On a machine's roof, an air preparation unit of 5.5 kg has to stand clear of the sheet. Design the upright that holds it. It stands on the middle of a 60 x 160 mm foot plate. The unit's back is a vertical face 20 mm from the foot's centre, with two M6 threads, 14 mm deep, at 90 and 220 mm above the foot. The unit is 165 mm wide and hangs wholly to that side, so its weight turns the upright with about 5.5 N m. The surroundings are dusty and damp. One goes on each machine, 40 a year.

A moment of 5.5 N m stresses a 40 x 40 x 4 mm tube by about 1 MPa, so I choose the section for its flat face and not for strength. Half its width is the 20 mm that the unit's back asks for. It is S235, sawn to 265 mm, which leaves 45 mm above the upper screw, and is welded to the foot.

The screws must go in from the side away from the unit. Screws through the whole tube would be long and would squeeze it. Instead the far wall has two 12 mm holes that let the 10 mm heads through, and the near wall has 6.6 mm holes that the heads bear on. An M6 x 16 screw then has 12 mm of thread in the unit.

Open at the top and shut by the foot below, a plain tube would catch dirt in damp and dusty surroundings, hold water 84 mm deep, up to the edge of the lower 12 mm hole, and rust from within. So a plastic plug for 40 x 40 x 4 mm tube is pressed into its top after welding and painting, and the lower end of the far wall has a drain notch 10 mm wide and 5 mm high, which the weld leaves free. Water that still gets in by the 12 mm holes runs out there.

The part in FreeCAD (millimetres):

```python
"""Air post."""

import FreeCAD as App
import Part
from FreeCAD import Vector

TUBE_R = 6
TUBE_WALL = 4
AIR_POST = 40
AIR_POST_L = 265
AIR_POST_HOLES = (90, 220)
AIR_POST_DRAIN = (10, 5)  # width and height of a notch above the foot, which the weld leaves free
ACCESS = {6: 12, 8: 16}  # lets a screw's head through a tube's outer wall
CLEAR = {3: 3.4, 4: 4.5, 5: 5.5, 6: 6.6, 8: 9, 12: 14}
X = Vector(1, 0, 0)


def oblong(w, h, radius, length):
    """A bar along z with rounded corners, centred on the z axis."""
    bar = Part.makeBox(w, h, length, Vector(-w / 2, -h / 2, 0))
    return bar.makeFillet(radius, [e for e in bar.Edges if e.BoundBox.ZLength > length / 2])


def rods(points, d, length, way):
    return [Part.makeCylinder(d / 2, length, Vector(*p), way) for p in points]


def box_tube(w, h, wall, length):
    outer = oblong(w, h, TUBE_R, length)
    return outer.cut(oblong(w - 2 * wall, h - 2 * wall, TUBE_R - wall, length))


post = box_tube(AIR_POST, AIR_POST, TUBE_WALL, AIR_POST_L)
holes = rods([(-AIR_POST / 2, 0, z) for z in AIR_POST_HOLES], CLEAR[6], TUBE_WALL, X)
holes += rods([(AIR_POST / 2, 0, z) for z in AIR_POST_HOLES], ACCESS[6], TUBE_WALL, -X)
drain = Part.makeBox(
    TUBE_WALL, AIR_POST_DRAIN[0], AIR_POST_DRAIN[1],
    Vector(AIR_POST / 2 - TUBE_WALL, -AIR_POST_DRAIN[0] / 2, 0),
)

result = post.cut(holes + [drain]).removeSplitter()
Part.show(result)
```
